A coil spring presses each driven wheel of a delivery robot to the floor, and this part guides that spring and holds its upper end. It stands upright over a 6.6 mm hole in a 6 mm steel plate. The spring, 18 mm inside and 105 mm long when free, rests on a swinging arm 34 mm above the plate; the arm has a slot 12 mm wide and 22 mm long for this part. An adjustable seat presses the spring down to 80 mm, where it gives 275 N, and a 5 mm locknut secures it. The seat is 10 mm thick, and its M10 thread runs from 3 mm below its spring face to its top. Full wheel rise brings the force to 400 N. A deck lies 160 mm above the plate. Wet dirt gets in. Yearly need: 4,000.

This is a tension rod with an adjuster on top. A 10 mm bar passes the 12 mm slot with room for the arm's swing, and takes the seat's M10 thread without a step.

The free spring reaches 34 + 105 = 139 mm above the plate, and the seat's thread then starts at 136 mm. At 148 mm long, the rod catches about 11 mm of thread before the spring is compressed, so no spring press is needed. It still ends 12 mm under the deck. The M10 thread covers the top 62 mm.

The foot has an M6 thread, 15 mm deep, for a screw from under the plate. A 4 mm cross hole at 50 mm takes a bar that stops the rod from turning meanwhile. That hole is the weakest section: about 40 mm² under 400 N, or 10 MPa. I use stainless 303, which cuts well and needs no coating that would foul the thread.

The part in OpenSCAD (millimetres):

```openscad
// Guide rod. The top carries the spring seat's M10 thread; a bar through the cross hole holds the rod while its screw is tightened.

$fn = 96;
eps = 0.01;

ROD_D = 10;
ROD_L = 148;

CHAMFER = 0.5;
TOP_CHAMFER = 1;
TAP_D = 6;
TAP_DRILL = 5;
TAP_DEPTH = 15;
TOMMY_Z = 50;
TOMMY_D = 4;


// A tapped hole up from the origin, with the tap drill's further depth and point.
module blind(d, drill, depth) {
    core = drill / 2;
    deep = depth + 4;
    rotate_extrude()
        polygon([
            [0, -eps], [d / 2, -eps], [d / 2, depth],
            [core, depth], [core, deep], [0, deep + 0.6 * core]
        ]);
}


// The round bar with its chamfered ends.
module bar() {
    r = ROD_D / 2;
    rotate_extrude()
        polygon([
            [0, 0], [r - CHAMFER, 0], [r, CHAMFER],
            [r, ROD_L - TOP_CHAMFER], [r - TOP_CHAMFER, ROD_L], [0, ROD_L]
        ]);
}


difference() {
    bar();
    blind(TAP_D, TAP_DRILL, TAP_DEPTH);
    translate([0, 0, TOMMY_Z])
        rotate([0, 90, 0])
            cylinder(d = TOMMY_D, h = 2 * ROD_D, center = true);
}
```
